A small model-helicopter servo needs the middle section of its case, 10.2 mm high between a gear deck above and a bottom cover below, both 35 x 15 mm in outline with 1 mm corners. Measured from the output axis, which is 7.3 mm from one end, it houses an upright motor 12 mm across at 20.5 mm and a potentiometer 9.5 mm across at zero, with ears that reach 7 mm toward the motor and 5.6 mm to each side. Wires run from the potentiometer down to a board under this section. Four 1.6 mm screws at 31.6 x 11.6 mm, centred on the outline, pass through to clamp the stack. The motor gives off about 1 W for minutes on end, in air up to 40 °C. We build 30,000 a year, and cost matters.

The watt from the motor decides the material. Aluminium spreads it over the whole section, while a plastic wall would hold it in. Everything this part must contain runs straight through from face to face, so I make it a 6063 extrusion, sawn to length and faced. At 30,000 a year that beats milling two pockets from solid.

The die forms the bay, with 1.2 mm walls and 0.4 mm corner radii, and a motor hole left undersize at 11.7 mm. I bore that to 12.05 mm, so the motor slides in with little air round it. This leaves 1.18 mm of wall at the end of the case. A 0.3 mm chamfer at the top leads the motor in.

The four screw holes are drilled 1.8 mm. At the bay's end the section keeps 1.2 mm of metal between them and the bay and 0.8 mm outside them, and at the motor's end about 1.1 mm remains between hole and bore. Black anodising finishes it.

CAD program (CadQuery, mm):

```python
"""Middle case. The output axis is at x = 0, with the motor toward -x; z = 0 is the underside of the bottom cover, 3.6 below this part."""

import cadquery as cq

CASE_L = 35
CASE_W = 15
CASE_R = 1
CASE_X1 = 7.3  # output axis to the near end wall
CASE_X = CASE_X1 - CASE_L / 2
LEAD_IN = 0.3
MIDDLE_Z = 3.6
DECK_Z = 13.8
CASE_SCREW_INSET = 1.7
CASE_SCREW_HOLE = 1.8
CASE_SCREWS = [(CASE_X + sx * (CASE_L / 2 - CASE_SCREW_INSET), sy * (CASE_W / 2 - CASE_SCREW_INSET)) for sx in (-1, 1) for sy in (-1, 1)]
PINION_1_COUNT, WHEEL_2_COUNT, WHEEL_2_MODULE = 12, 32, 0.3
PINION_4_COUNT, OUTPUT_WHEEL_COUNT, OUTPUT_WHEEL_MODULE = 8, 23, 0.5
PIN_B_X = -OUTPUT_WHEEL_MODULE * (PINION_4_COUNT + OUTPUT_WHEEL_COUNT) / 2
PIN_A_X = PIN_B_X - WHEEL_2_MODULE * (PINION_1_COUNT + WHEEL_2_COUNT) / 2
MOTOR_X = PIN_A_X - 6.15  # the gears above the deck set the motor 20.5 from the output axis
MOTOR_SEAT_D = 12.05
EXTRUDED_BORE = 11.7
PROFILE_WALL, PROFILE_R = 1.2, 0.4
HEIGHT = DECK_Z - MIDDLE_Z


def corners(radius):
    """A round about each case screw, squared off out through its corner of the case."""
    side = 2 * (radius + CASE_SCREW_INSET)
    return (
        cq.Workplane("XY", origin=(CASE_X, 0, MIDDLE_Z))
        .rect(CASE_L, CASE_W, forConstruction=True)
        .vertices()
        .rect(side, side)
        .extrude(HEIGHT)
        .edges("|Z")
        .fillet(radius)
    )


def potentiometer_bay():
    """The bay for the potentiometer and its wires, open to the board below."""
    motor_wall = (
        cq.Workplane("XY", origin=(MOTOR_X, 0, MIDDLE_Z))
        .circle(EXTRUDED_BORE / 2 + PROFILE_WALL)
        .extrude(HEIGHT)
    )
    return (
        cq.Workplane("XY", origin=(MOTOR_X, 0, MIDDLE_Z))
        .box(CASE_X1 - PROFILE_WALL - MOTOR_X, CASE_W - 2 * PROFILE_WALL, HEIGHT, centered=(False, True, False))
        .cut(motor_wall)
        .cut(corners(CASE_SCREW_HOLE / 2 + PROFILE_WALL))
        .edges("|Z and (>Y or <Y)")
        .fillet(PROFILE_R)
        .edges("|Z and >X")
        .fillet(PROFILE_R)
    )


case = (
    cq.Workplane("XY", origin=(CASE_X, 0, MIDDLE_Z))
    .rect(CASE_L, CASE_W)
    .extrude(HEIGHT)
    .edges("|Z")
    .fillet(CASE_R)
    .faces(">Z")
    .workplane(origin=(0, 0, DECK_Z))
    .pushPoints(CASE_SCREWS)
    .hole(CASE_SCREW_HOLE)
    .faces(">Z")
    .workplane(origin=(MOTOR_X, 0, DECK_Z))
    .hole(MOTOR_SEAT_D)
    .faces(">Z")
    .edges("%CIRCLE")
    .edges(cq.selectors.RadiusNthSelector(-1))
    .chamfer(LEAD_IN)
    .cut(potentiometer_bay())
)

result = case
```
